Job: lead air into the left side of a blower wheel, carry one end of its motor, and keep fingers out.

Datum: the wheel's axis and middle, outward positive.

- Wheel: ends at 68 mm; blades begin at radius 61.5 mm and spin.
- Housing wall: 2.2 mm thick, outer face at 82 mm, leaning inward by up to 0.7 mm above and below. Its opening has radius 68.5 mm and a keyway at the bottom, 6.5 mm wide and 2 mm deep. The housing closes round this part from above and below.
- A 3.5 mm housing screw stands 82 mm behind the axis, 89 mm out, and can clamp 2 mm of material, from the axis's height upward.
- Rubber damper on the motor: hexagon, 36.8 mm across flats when free at 55 mm, narrowing by 1° a side to 69 mm, to be squeezed by 0.4 mm a side.
- Load: 0.5 Nm of motor reaction and up to 20 N of weight.
- About 325 m³/h of air; no gap may pass a 12 mm finger.
- 100,000 a year, in greasy air to 45 °C.

One moulding can be inlet, bracket and guard together. I use PP with 30% glass for stiffness near a warm motor, in a flame-retardant grade, since plain PP would feed a fire if the motor failed in greasy air.

The mouth has a bore of 118 mm, smaller than the blades' inner circle, and stops 3 mm short of the wheel to limit leakage. A 7 mm radius leads the air in.

Outside it, a groove takes the housing wall. It is 2.9 mm wide, because the wall leans. Two slides form it, and four small ribs are crushed by 0.1 mm to take up the play. A 6 mm key and a 2 mm tab under the screw stop the ring from turning.

Six arms, 3 mm thick, run to a hexagonal cup 36 mm across flats at its mouth and 14 mm deep, which takes the torque on its flats. A 3 mm hole lets air out as the damper goes in. Three rings, 1.6 mm thick, at radii of 29.5, 39.5 and 49 mm leave gaps of 9.2 mm at most.

The part in build123d (millimetres):

```python
"""Inlet support. Bell mouth, clamped in the scroll's left (1) or right (-1) wall, whose arms carry three guard rings and a damper's cup.
z runs outward along the wheel's axis from its middle, x points up and, on the left, y to the rear."""

from math import cos, radians, sin, tan
from build123d import *

WALL, DRAFT = 2.2, 0.6
SLOPE = tan(radians(DRAFT))
SIDE_X = 82
LEDGE_Z = 18
PORT_R, KEY_W, PLAY = 68.5, 6, 0.25  # side openings for the inlet supports, and their play a side
CRUSH, TAB = 0.1, 2  # the seam screws crush the supports' ribs by so much, and clamp their tabs
LUGS = [(81.5, -82, LEDGE_Z), (89, 82, 0)]  # screw places
LUG_H = 10
CLEAR_D = 3.9
WHEEL_END = 68
MOUTH_R, MOUTH_Z, BELL_R, RIM_R, SKIN = 59, WHEEL_END + 3, 7, 72, 2
RIM_Z, BEAD_Z = SIDE_X + SKIN, SIDE_X - WALL - PORT_R * SLOPE  # the drafted wall bears on both
ARMS, ARM_T, ARM_KNEES = 6, 3, (26, 50)
GUARDS, GUARD_T, GUARD_H = (29.5, 39.5, 49), 1.6, 6  # rings that keep out a 12 mm finger, IP20
CUP_AF = 36
CUP = (55, 69)


def polar(radius, angle, z):
    return Vector(radius * cos(radians(angle)), radius * sin(radians(angle)), z)


def level(z, side=1):
    """The plane across the wheel's axis at z, facing outward (1) or inward (-1)."""
    return Plane((0, 0, z), x_dir=(side, 0, 0), z_dir=(0, 0, side))


def turned(*points):
    """A section of (r, z) points, revolved about z."""
    with BuildPart() as body:
        with BuildSketch(Plane.XZ):
            Polygon(*points, align=None)
        revolve(axis=Axis.Z)
    return body.part


def hexagon(af, start, end, taper=1):
    """A hexagon with round corners that narrows from start to end."""
    with BuildPart() as body:
        with BuildSketch(level(start, 1 if end > start else -1)) as section:
            RegularPolygon(af / 2, 6, major_radius=False)
            fillet(section.vertices(), af / 10)
        extrude(amount=abs(end - start), taper=taper)
    return body.part


hand = 1

waist = RIM_Z - BELL_R
with BuildPart() as arm:
    with BuildSketch(level(waist, -1)):
        Rectangle(3 * MOUTH_R, ARM_T)
    extrude(amount=waist - CUP[0], taper=1)
    with BuildSketch(Plane.XZ):
        Polygon((15, CUP[0] + 1), (24, CUP[0] + 1), (MOUTH_R - 2, MOUTH_Z), (MOUTH_R + 1, MOUTH_Z), (MOUTH_R + 1, waist),
                (ARM_KNEES[1], waist), (ARM_KNEES[0], CUP[1] + WALL), (15, CUP[1] + WALL), align=None)
    extrude(amount=ARM_T, both=True, mode=Mode.INTERSECT)
with BuildPart() as tab:
    out, rear, _ = LUGS[1]
    with BuildSketch(level(RIM_Z)), Locations((TAB / 2, 0)):
        Rectangle(TAB + 0.1, 3 * rear)
    extrude(amount=LUG_H, taper=0.5)
    with BuildSketch(Plane((0, 0, 0), x_dir=(0, hand, 0), z_dir=(hand, 0, 0))):
        Polygon((MOUTH_R + BELL_R + 0.2, RIM_Z), (rear + 5, RIM_Z), (rear + 5, out + 4), (RIM_R + 2, out + 4),
                (MOUTH_R + BELL_R + 0.3, RIM_Z + 2), align=None)
        with Locations((rear, out + 5)):
            SlotCenterToCenter(10, CLEAR_D, rotation=90, mode=Mode.SUBTRACT)
    extrude(amount=2 * TAB, both=True, mode=Mode.INTERSECT)
with BuildPart() as support:
    with BuildSketch(Plane.XZ):
        with BuildLine():
            lip = Polyline((MOUTH_R, waist), (MOUTH_R + 0.2, MOUTH_Z), (MOUTH_R + SKIN - 0.2, MOUTH_Z), (MOUTH_R + SKIN, waist))
            # Rim, groove for the scroll's wall, and bead
            rim = Polyline((MOUTH_R + BELL_R, RIM_Z), (RIM_R, RIM_Z), (RIM_R, RIM_Z - SKIN), (PORT_R - PLAY, RIM_Z - SKIN),
                           (PORT_R - PLAY, BEAD_Z), (PORT_R + 1.5, BEAD_Z), (PORT_R + 1.5, BEAD_Z - SKIN),
                           (MOUTH_R + BELL_R + 0.3, BEAD_Z - SKIN), (MOUTH_R + BELL_R, RIM_Z - SKIN))
            RadiusArc(lip @ 0, rim @ 0, BELL_R)
            RadiusArc(lip @ 1, rim @ 1, BELL_R - SKIN)
        make_face()
    revolve(axis=Axis.Z)
    with Locations((-PORT_R, 0, SIDE_X - 1.5)):
        Box(2.8, KEY_W, 5)
    # The tab lies under a rear screw; with the key it lets the drive in one way only
    add(tab.part)
    with BuildSketch(level(BEAD_Z - 0.5)), Locations(*(polar(PORT_R + CRUSH - 1, angle, 0) for angle in (-150, -30, 30, 150))):
        Circle(1)
    extrude(amount=SIDE_X - BEAD_Z + 1)
    add(hexagon(CUP_AF + 2 * WALL + 0.5, CUP[1] + WALL, CUP[0]))
    with PolarLocations(0, ARMS):
        add(arm.part)
    for r in GUARDS:
        top = waist - (waist - CUP[1] - WALL) * (ARM_KNEES[1] - r) / (ARM_KNEES[1] - ARM_KNEES[0])
        inner, outer = r - GUARD_T / 2, r + GUARD_T / 2
        add(turned((inner, top), (inner + 0.1, top - GUARD_H), (outer - 0.1, top - GUARD_H), (outer, top)))
    add(hexagon(CUP_AF, *CUP), mode=Mode.SUBTRACT)
    Hole(1.5)  # vents the cup as the damper goes in

result = support.part
```
